Design the front panel of a bench rig's console, which carries the display, three switches and two circuit boards. It stands between side walls 390 mm apart. The 5 mm floor below and the 5 mm window above, whose lower edge is 75 mm up, have notches for tabs 50, 60 and 50 mm long, centred at x = -125, 0 and 125. The floor's notches are 0.2 mm longer than the tabs and the window's 0.6 mm, for the window must lift out. All positions count from the middle of the floor's underside, with x to the right as seen from the front.

The display bezel, 96.8 x 39.5 mm, comes through at (0, 40), and M6 switch bushes at x = 90, 110 and 130, height 40. Behind, twelve round supports of 10 mm diameter are cemented on: at x = ±46.5, heights 12.5 and 67.5; at x = -152 and -70, heights 18 and 60; at (-111, 33); and at x = 65, 115 and 165, height 62. Loads are finger pressure and plugging forces, indoors. We need five a year.

The panel has to place four devices and twelve supports accurately, with only finger loads on it. 5 mm acrylic is stiff enough and cements to the floor and the side walls. The window stays uncemented, so that it lifts out.

The supports decide the process. Cemented to a plain face, each would need a jig to hit its board's screw hole. Instead each gets a blind seat, 10.1 mm across and 1 mm deep, which centres a 10 mm support within 0.05 mm and leaves 4 mm of sheet in front. Engraved 1 mm deep by laser, the seats would have rough floors of uncertain depth, so the panel is milled from sheet, with seats, openings and outline on the same machine.

Three tabs along each long edge, 50, 60 and 50 mm long and 5 mm high, enter the floor and the window's notches. The body between them is 390 x 70 mm. The display opening is 97.6 x 40.3 mm, 0.4 mm clear of the bezel on every side. The switch holes are 6.2 mm for the M6 bushes.

The tabs' twelve roots are inside corners, in which a 3 mm cutter leaves a 1.5 mm radius. Left there, it would hold the panel about 1 mm off the floor and the window 0.6 mm off the panel. So each root has a half-round relief, 3 mm wide and 1.5 mm deep, in the body's edge beside the tab. The display opening's corners may keep their radius: the bezel's own are rounded by 0.8 mm and clear it by over 0.2 mm.

CAD program (CadQuery, mm):

```python
"""Console front, lying on its back: x as in the brief, height along y, rear face on z = 0."""

import cadquery as cq

SHEET = 5
CASE_W = 400
CONSOLE_H = 75
INNER_W = CASE_W - 2 * SHEET
FINGERS = [(50, 50), (170, 60), (300, 50)]  # start and length, from the left end of CASE_W, 5 mm outside the panel
CUTTER_D = 3  # mills the outline
BOSS_SEAT_D = 10.1
BOSS_SEAT_DEEP = 1
PANEL_Z = 40  # display and switches
LCD_HOLES = (93, 55)
BEZEL_W = 96.8
BEZEL_H = 39.5
BEZEL_PLAY = 0.8
SWITCH_X = (90, 110, 130)
SWITCH_HOLE = 6.2
MUX_AT = (-111, 44)
MUX_ROWS = (-2, -20)
MUX_HOLES = [*[(x, y) for x in (-41, 41) for y in (-26, 16)], (0, sum(MUX_ROWS) / 2)]
SUPPLY_AT = (115, 62)
SUPPLY_HOLES = [(-50, 0), (0, 0), (50, 0)]


def fingers(y):
    """The three fingers of an edge that runs across the case."""
    outline = cq.Workplane("XY")
    for start, length in FINGERS:
        outline = outline.moveTo(start + length / 2 - CASE_W / 2, y).rect(length, SHEET)
    return outline.extrude(SHEET)


def root_reliefs(y):
    """Half-rounds in the body's edge, one on each side of a finger: the cutter leaves no radius in the roots."""
    return [
        (start + length / 2 - CASE_W / 2 + side * (length + CUTTER_D) / 2, y)
        for start, length in FINGERS
        for side in (-1, 1)
    ]


def boss_seats():
    """Behind the console front, from the middle of its lower edge: for the display, the multiplexer and the supply board."""
    display = [(x * LCD_HOLES[0] / 2, y * LCD_HOLES[1] / 2) for x in (-1, 1) for y in (-1, 1)]
    return [(at[0] - x, at[1] + y) for at, holes in [((0, PANEL_Z), display), (MUX_AT, MUX_HOLES), (SUPPLY_AT, SUPPLY_HOLES)] for x, y in holes]


front = (
    cq.Workplane("XY")
    .moveTo(0, (SHEET + CONSOLE_H) / 2)
    .rect(INNER_W, CONSOLE_H - SHEET)
    .extrude(SHEET)
    .pushPoints(root_reliefs(SHEET) + root_reliefs(CONSOLE_H))
    .circle(CUTTER_D / 2)
    .cutBlind(SHEET)
    .union(fingers(SHEET / 2))
    .union(fingers(CONSOLE_H + SHEET / 2))
    .moveTo(0, PANEL_Z)
    .rect(BEZEL_W + BEZEL_PLAY, BEZEL_H + BEZEL_PLAY)
    .cutBlind(SHEET)
    .pushPoints([(x, PANEL_Z) for x in SWITCH_X])
    .circle(SWITCH_HOLE / 2)
    .cutBlind(SHEET)
    .pushPoints(boss_seats())
    .circle(BOSS_SEAT_D / 2)
    .cutBlind(BOSS_SEAT_DEEP)
)

result = front
```
